Both feet of a person rising from a powered seat rest on this piece, which passes up to 800 N, placed anywhere, to four load cells and must touch nothing else. Measured from its centre, the cells stand on a flat base 110 mm to front and rear and 185 mm to each side; each is 50 mm across and 16 mm high with an M6 thread in its top, a 64 x 52 mm circuit board lies between the two cells of each side, and two 4 mm leads run out to the rear about 153 mm right of centre, one of them crossing from the left 66 mm behind centre. There is room for 330 x 468 mm and 30 mm above the base, save for a 6 mm high clamp on the leads, which begins 155.5 mm behind centre, 181 to 191 mm to the right; five M6 socket screws in the base, 128 mm behind centre at 0, ±105 and ±215 mm, must stay reachable from above, and two pieces are needed a year for indoor use.

The plate must be stiff, low and clear of its base. I mill it from 6061, 310 x 460 x 22.2 mm, and pocket it from below: two 80 mm bays, 14 mm deep, take cells and boards, and six pockets between 10 mm ribs leave a 6 mm deck. That brings it to about 3.6 kg, against 8.6 kg solid.

The bays' roofs rest on the 16 mm cells, so the 5 mm skirt hangs 2 mm above the base. With 800 N midway between the cell rows the bending is 800 x 370/4 = 74 N m, about 28 MPa, and the sag about 0.3 mm. At the middle of the front or rear edge perhaps only a quarter of that section bears the load, the skirt and 78 mm of deck: about 110 MPa and 1.1 mm, and the 45 mm overhang beyond the cells adds up to 0.3 mm. 6061-T6 yields near 240 MPa, and the gap stays open.

Notches 14 mm wide and 8 mm high let the leads through the ribs and the rear skirt. Five 13 mm holes pass the base screws' heads and a key. The cell screws are countersunk, to leave a flat surface for the feet.

The part in CadQuery (millimetres):

```python
"""Foot plate: x to the rear, y to the right, z up; the origin is the plate's centre at the skirt's lower edge, 2 mm above the base.
FOOT_X, SHEET_FRONT, TIE_SCREWS and FOOT_CELLS count x from a line 172 mm in front of that centre."""

import cadquery as cq

CLEAR = {3: 3.4, 4: 4.5, 5: 5.5, 6: 6.6, 8: 9.0}
SINK_M6 = 13.5  # takes an ISO 10642 head
SHEET_FRONT = 290
TIE_SCREWS = [(SHEET_FRONT + 10, y) for y in (-215, -105, 0, 105, 215)]
TIE_ACCESS = 13  # passes the heads of the base's M6 screws, and their key
FOOT_X = 172
FOOT_L = 310
FOOT_W = 460
FOOT_H = 22.225
FOOT_GAP = 2
FOOT_SKIRT, FOOT_RIB, FOOT_DECK, FOOT_R = 5, 10, 6, 10
FOOT_CELL_X, FOOT_CELL_Y, FOOT_BAY = 110, 185, 80
FOOT_NOTCH_X, FOOT_NOTCH_Y, FOOT_NOTCH_W, FOOT_NOTCH_H = 68, 153, 14, 8  # cable ways across the ribs and through the rear skirt
CELL_H = 16
FOOT_SEAT = CELL_H - FOOT_GAP  # from the skirt's edge up to the roof of the load cells' bays
FOOT_CELLS = [(FOOT_X + way * FOOT_CELL_X, y, 90 + 90 * way) for y in (-FOOT_CELL_Y, FOOT_CELL_Y) for way in (-1, 1)]
FOOT_PLATE_SCREWS = [(x - FOOT_X, y) for x, y, _ in FOOT_CELLS]
FOOT_PLATE_TIES = [(x - FOOT_X, y) for x, y in TIE_SCREWS]
UP = (True, True, False)


def foot_pockets():
    """Centres, length, width and depth of the foot plate's two sensor bays, and of the pockets between its ribs."""
    inner_l, inner_w = FOOT_L - 2 * FOOT_SKIRT, FOOT_W - 2 * FOOT_SKIRT
    length, width = (inner_l - FOOT_RIB) / 2, (inner_w - 2 * FOOT_BAY - 4 * FOOT_RIB) / 3
    bays = [(0, j * (inner_w - FOOT_BAY) / 2) for j in (-1, 1)]
    field = [(i * (length + FOOT_RIB) / 2, j * (width + FOOT_RIB)) for i in (-1, 1) for j in (-1, 0, 1)]
    return [(bays, inner_l, FOOT_BAY, FOOT_SEAT), (field, length, width, FOOT_H - FOOT_DECK)]


plate = cq.Workplane("XY").box(FOOT_L, FOOT_W, FOOT_H, centered=UP)
for centres, length, width, depth in foot_pockets():
    pockets = (
        cq.Workplane("XY")
        .pushPoints(centres)
        .box(length, width, depth, centered=UP)
        .edges("|Z")
        .fillet(FOOT_R)
    )
    plate = plate.cut(pockets)

rib_notch = cq.Workplane("XY", origin=(FOOT_NOTCH_X, 0, 0)).box(
    FOOT_NOTCH_W, 2 * FOOT_NOTCH_Y, FOOT_NOTCH_H, centered=UP
)
skirt_notch = cq.Workplane("XY", origin=(FOOT_L / 2, FOOT_NOTCH_Y, 0)).box(
    2 * (FOOT_SKIRT + FOOT_R), FOOT_NOTCH_W, FOOT_NOTCH_H, centered=UP
)
plate = plate.cut(rib_notch).cut(skirt_notch)

result = (
    plate.copyWorkplane(cq.Workplane("XY", origin=(0, 0, FOOT_H)))
    .pushPoints(FOOT_PLATE_TIES)
    .hole(TIE_ACCESS)
    .pushPoints(FOOT_PLATE_SCREWS)
    .cskHole(CLEAR[6], SINK_M6, 90)
)
```
